A closed breaker is held by one catch. The catch must let go when a button turns it 19.5° clockwise, seen from the front, or a coil 19.1°.

Its axis lies 137 mm right of the breaker shaft and 100 mm below it, thus 169.6 mm away. The breaker's lever presses on it from above with up to 620 N, square to its surface. The lever's tip travels on a 166.1 mm radius, so its path passes 3.5 mm from the catch's axis.

Along the axis, from the rear plate's inner face: the lever occupies 47 to 59 mm. Two 5 mm plates have 10 mm bores, with inner faces 99 mm apart. The release lever sits at 117 to 123 mm; its hub is 9 mm round with flats 7 mm apart, which lie horizontal at rest.

Greased, indoors. 600 a year.

A 12 mm round bar with half its section cut away can both block the tip and let it pass. I turn it from 42CrMo4 and mill the notch from 45 to 61 mm, 2 mm wider than the lever on each side.

The tip rests on the round surface almost straight above the axis. The notch's flat goes through the axis and leans 15.9° from upright, so its edge is 15.5° from the tip, 1.6 mm of hold. A turn of 19.5° carries the edge past the tip with 4° to spare, the coil's 19.1° with 3.6°.

The tip's force points nearly at the axis, so it hardly turns the shaft. Between the plates, 620 N bends it with 16 N m, about 260 MPa at the flat's corner.

Journals are 9.95 mm. At the front, a 9.03 mm seat with 7 mm flats takes the release lever.

The part in OpenSCAD (millimetres):

```openscad
// Trip half shaft. Its axis is z, toward the front, with x to the right and y up;
// the rear plate's inner face is at z = 61.

$fn = 96;

TIGHT = 0.03;  // what a shaft has over its reamed hole
RUN = 0.05;    // what a shaft has under its reamed hole
TRIP_BUTTON = [107, -100];
PLATE_T = 5;
REAR_Z = 56;
FRONT_Z = 160;
REAR_IN = REAR_Z + PLATE_T;
PIVOT_D = 10;
SMALL_HUB = [9, 7];  // bore, across flats
CAM_Z = 108;
CAM_T = 12;
LATCH_LEVER_Z = 178;
LATCH_ARM = 30;
LATCH_D = 12;
LATCH_TILT = 52;
TRIP_LATCH = TRIP_BUTTON + [LATCH_ARM, 0];
eps = 0.01;

function heading(start, end) = atan2(end[1] - start[1], end[0] - start[0]);

// Revolves a half section of [diameter, z] about z.
module turn(points) {
    rotate_extrude()
        polygon([for (p = points) [p[0] / 2, p[1]]]);
}

// A stepped shaft from z = start through steps of [diameter, end], with both ends chamfered.
module shaft(start, steps, lead = 0.5) {
    n = len(steps);
    first = steps[0][0];
    last = steps[n - 1][0];
    end = steps[n - 1][1];
    turn([
        [0, start],
        [first - 2 * lead, start],
        [first, start + lead],
        for (i = [0 : n - 2]) each [steps[i], [steps[i + 1][0], steps[i][1]]],
        [last, end - lead],
        [last - 2 * lead, end],
        [0, end]
    ]);
}

module mill_flats(across, start, end) {
    for (side = [-1, 1])
        translate([-20, side * (across / 2 + 5) - 5, start])
            cube([40, 10, end - start + eps]);
}

// Half of it is milled away where the arm passes; the flats at its front end carry the lever.
module half_shaft(centre, latch, low, high) {
    difference() {
        shaft(REAR_Z - 1, [
            [PIVOT_D - RUN, REAR_IN + 0.1],
            [LATCH_D, FRONT_Z - 0.1],
            [PIVOT_D - RUN, LATCH_LEVER_Z],
            [SMALL_HUB[0] + TIGHT, LATCH_LEVER_Z + 6]  // takes a pressed hub
        ]);
        rotate([0, 0, heading(latch, centre) + LATCH_TILT])
            translate([0, -LATCH_D, low - 2])
                cube([LATCH_D, 2 * LATCH_D, high - low + 4]);
        mill_flats(SMALL_HUB[1], LATCH_LEVER_Z, LATCH_LEVER_Z + 6);
    }
}

half_shaft([0, 0], TRIP_LATCH, CAM_Z, CAM_Z + CAM_T);
```
